Under each rear motor of a spraying drone, a small electric motor spins a part that breaks liquid into drops. Design that part.

- Datum: its underside, on the shaft's axis; z up.
- Shaft: 6 mm with a flat 2.5 mm from the axis, from z 0.3 up to a shoulder at z 12. An M3 screw with a 9 mm washer holds the part from below.
- The motor's nose ends at z 7 and has a 13 mm bore up to z 13 round the shaft.
- Liquid leaves a ring slit at z 6, between radii 8 and 8.8 mm, up to 8 L/min. The slit's housing is 29 mm across.
- Speed up to 15,000 rpm at low flow or dry, about 6,400 rpm at full flow.
- Drops should leave evenly all round, finer at higher speed.
- Pesticides and fertiliser; taken off for cleaning.
- 2,000 needed each year.

Liquid falls close to the shaft and has to reach the rim at rim speed, so this is a flat disc with vanes. Acetal stands up to water and most farm chemicals, and injection moulding forms the vanes and the D-shaped bore at once.

The disc is 86 mm across. At 15,000 rpm its rim runs at 68 m/s, and stress at the bore is only about 5 MPa. The plate is 2.4 mm thick.

Twenty-four vanes, 2.4 mm high, run from radius 12 to 42 mm. They start outside the slit, so liquid spreads round the hub before they divide it. Their tops are at z 4.8, which leaves 1.2 mm under the slit's housing.

The hub is 12 mm high, to reach the shaft's shoulder, and at most 12 mm across where it enters the nose's 13 mm bore. The D bore has 0.03 mm of play and slight draft, so the disc pulls off by hand.

The part in CadQuery (millimetres):

```python
"""Spray disc."""

import math
import cadquery as cq

DISC_D = 86
DISC_HUB = 12
DISC_VANES = 24
DISC_SHAFT_D = 6
DISC_FLAT = 2.5


def tan(angle):
    return math.tan(math.radians(angle))


def d_shaft(play, z=0):
    radius, flat = DISC_SHAFT_D / 2 + play, DISC_FLAT + play
    half = math.sqrt(radius**2 - flat**2)
    return (
        cq.Workplane("XY", origin=(0, 0, z))
        .moveTo(flat, -half)
        .lineTo(flat, half)
        .threePointArc((-radius, 0), (flat, -half))
        .close()
        .val()
    )


r, plate = DISC_D / 2, 2.4
disc = (
    cq.Workplane("XZ")
    .polyline([(0, 0), (r, 0), (r - 0.3, plate), (6, plate), (5.7, DISC_HUB), (0, DISC_HUB)])
    .close()
    .revolve(360, (0, 0, 0), (0, 1, 0))
    .edges(cq.selectors.RadiusNthSelector(1))
    .fillet(1)
)
vanes = (
    cq.Workplane("XY", origin=(0, 0, plate))
    .polarArray((12 + r - 1) / 2, 0, 360, DISC_VANES)
    .rect(r - 1 - 12, 1.4)
    .extrude(plate, taper=2)
)
bore = cq.Solid.makeLoft([d_shaft(0.03), d_shaft(0.03 + DISC_HUB * tan(0.6), DISC_HUB)], True)

result = disc.union(vanes).cut(cq.Workplane(obj=bore))
```
